Sixteen soldered pins at up to 48 V point at the bare metal floor of a motor's end cap, and this piece must keep them from touching it, even if a pin or a clipped wire end stands long. Taking the floor as datum, the pin tips end 2.6 mm above it; the flat part of the floor is a ring between a circle of 38.7 mm and an octagon 50.7 mm across flats. The 0.8 mm pins stand over it in pairs at the octagon's corners, their centres 0.7 mm inside its edge, and the wire ends 21.8 mm from its centre. The space can reach 120 °C, nothing moves there, and 10,000 are needed a year.

The gap of 2.6 mm is enough for 48 V by itself, so this piece only guards against a stray wire end or a long pin. A flat sheet does that. PET, 0.25 mm thick, insulates well, stands 120 °C and still leaves 2.35 mm to the pin tips.

The outline follows the floor: an octagon 50.4 mm across flats with 3 mm corner radii and a 39.5 mm hole. That leaves about 0.15 mm at the outside and 0.4 mm round the hole, so the film lies flat and doesn't ride up the fillets at the floor's edges. It still reaches 0.55 mm past the pins' centres, so every pin points at film. The ring is unbroken and its eight sides are alike, so the assembler only has to match the flats.

A steel-rule die cuts it from self-adhesive sheet. It needs no clips or fixing holes, and it can't drop onto the pins when the cap is turned over.

CAD program (build123d, mm):

```python
"""Film."""

from build123d import *

ROOM_R = 3
POLES = 8  # the motor's poles, and the octagon's sides
HALF_PITCH = 180 / POLES
FILM_HALF, FILM_ID, FILM_T = 25.2, 39.5, 0.25


def octagon(half, radius):
    with BuildSketch() as outline:
        RegularPolygon(half, POLES, major_radius=False, rotation=HALF_PITCH)
        fillet(outline.vertices(), radius)
    return outline.sketch


with BuildPart() as film:
    with BuildSketch():
        add(octagon(FILM_HALF, ROOM_R))
        Circle(FILM_ID / 2, mode=Mode.SUBTRACT)
    extrude(amount=FILM_T)

result = film.part
```
